Our puppet arm has joints in which two steel plates squeeze polished 8 mm stainless balls. Between plate and ball sits a cup, one on each side of every ball. 2,400 a year.

Datum: the plate's inner face. The ball's centre lies 4 mm from it. The plate is 2 mm thick, with a reamed 5.5 mm hole on the ball's axis. A 3 mm rod leaves the ball sideways, parallel to the plates, and must tilt 15° toward either of them.

Clamped hard, each cup is pressed on its ball with 545 N. The two cups together must then hold 0.53 N m at a friction of 0.15, with the rod swinging parallel to the plates. The ball should turn smoothly while being posed, without scoring.

Friction alone is too weak near the ball's pole, so the cup works as a wedge. It touches the ball only on a narrow band, 50 to 52° off the axis, at the flange's mouth. Two cups then hold 2 × 0.15 × 545 N × 4 mm × tan 51° = 0.81 N m.

A 6.1 mm relief behind the band keeps the rest of the cup off the ball, so the contact cannot wander inward.

The rod limits how far the band can go out. With the flange 1.55 mm high, the two cups' faces stand 4.9 mm apart, and a 3 mm rod just reaches 15° before it meets the chamfered rim.

Brass against polished stainless turns smoothly and spares the ball. The shank is turned to 5.53 mm and pressed into the 5.5 mm hole; the 7.5 mm flange carries the load to the plate.

The part in CadQuery (millimetres):

```python
"""Ball cup. The ball bears on a spherical band at the mouth of the flange, below z = 0; behind the band the cup is drilled clear of it."""

import math
import cadquery as cq

DRILL_POINT = 118
BALL_D = 8
JAW_GAP = 8
CUP_SEAT_D, CUP_BORE, CUP_FLANGE_D, CUP_FLANGE_T, CUP_L, CUP_CHAMFER = 5.5, 4, 7.5, 1.55, 3.8, 0.5
CUP_RELIEF_D, CUP_RELIEF_L = 6.1, 0.6
CUP_D = CUP_SEAT_D + 0.03
CUP_GRIP = 0.02  # clamping draws each cup so far onto its ball


def point_length(d):
    return d / 2 / math.tan(math.radians(DRILL_POINT / 2))


def half_section(*points):
    """A closed outline (radius, z) to revolve about Z."""
    return cq.Workplane("XZ").polyline(points).close()


r, R, F, face = CUP_BORE / 2, CUP_D / 2, CUP_FLANGE_D / 2, -CUP_FLANGE_T
relief, floor = CUP_RELIEF_D / 2, face + CUP_RELIEF_L
cup = half_section(
    (relief, face), (F - CUP_CHAMFER, face), (F, face + CUP_CHAMFER), (F, 0), (R, 0),
    (R, CUP_L - 0.5), (R - 0.2, CUP_L), (r, CUP_L),
    (r, floor + point_length(CUP_RELIEF_D - CUP_BORE)), (relief, floor),
).revolve(360, (0, 0), (0, 1))
ball = cq.Workplane("XY", origin=(0, 0, -JAW_GAP / 2 - CUP_GRIP)).sphere(BALL_D / 2)

result = cup.cut(ball)
```
